The power switch of a prosthetic forearm sits in an oval well in its shell. This part is what the wearer presses, also to stop the hand at once. Heights are from the shell's outer skin, at the well's centre.

- Well: 28.2 x 18.2 mm, with its floor at -6.2 mm. The shell is curved across the well's width, so the rim of its long sides lies at about -1.2 mm.
- Switch body: 8 mm square, top at -4.0 mm.
- Switch stem: 3 mm round, top at -0.7 mm, on the well's centre. It travels 1 mm inward.
- The part rides on the stem alone and must not rub in the well or land on the switch body.
- It must be found by touch through a sleeve, yet stand no more than 1.5 mm proud, so that cloth does not catch.
- Daily wear, finger pressure only. 100 a year.

The button has to fill the well without touching it, so it is an oval of 27 x 17 mm, with 0.6 mm clear all round. It is printed in PA12; a hundred small caps a year do not pay for a mould.

The underside lies at -2.7 mm. Pressed by 1 mm it reaches -3.7 mm and still clears the switch body by 0.3 mm. The top stands 0.8 mm proud, enough to feel, and sinks just below the skin when pressed. From -1.5 mm the sides slope inward in two steps, to leave no sharp rim for a sleeve to catch. The long sides set this height: the well's rim lies at -1.2 mm there, so a slope from -0.6 mm would leave 0.6 mm of upright side and its edge standing out of the shell. From -1.5 mm the edge stays 0.3 mm below the rim.

A blind hole of 3.3 mm takes the 3 mm stem with room for glue. It is 2 mm deep and ends level with the stem's top, which leaves 1.5 mm of roof to take the push.

The model, in build123d:

```python
"""Button."""

from build123d import *

BUTTON_L = 27
BUTTON_W = 17
BUTTON_H = 3.5
POD_DEPTH = 7.2
SWITCH_H = 3.2
STEM_D = 3
STEM_H = 3.3


def rod(d, start, end):
    way = Vector(end) - Vector(start)
    return Solid.make_cylinder(d / 2, way.length, Plane(origin=start, z_dir=way))


with BuildPart() as button:
    for shrink, z in ((0, -BUTTON_H + 0.8), (0, -1.5), (1.2, 0.3), (4, 0.8)):  # the slope starts below the rim of the well's long sides
        with BuildSketch(Plane.XY.offset(z)):
            Ellipse(BUTTON_L / 2 - shrink, BUTTON_W / 2 - shrink)
    loft(ruled=True)
    add(rod(STEM_D + 0.3, (0, 0, -BUTTON_H), (0, 0, SWITCH_H + STEM_H - POD_DEPTH)), mode=Mode.SUBTRACT)

result = button.part
```
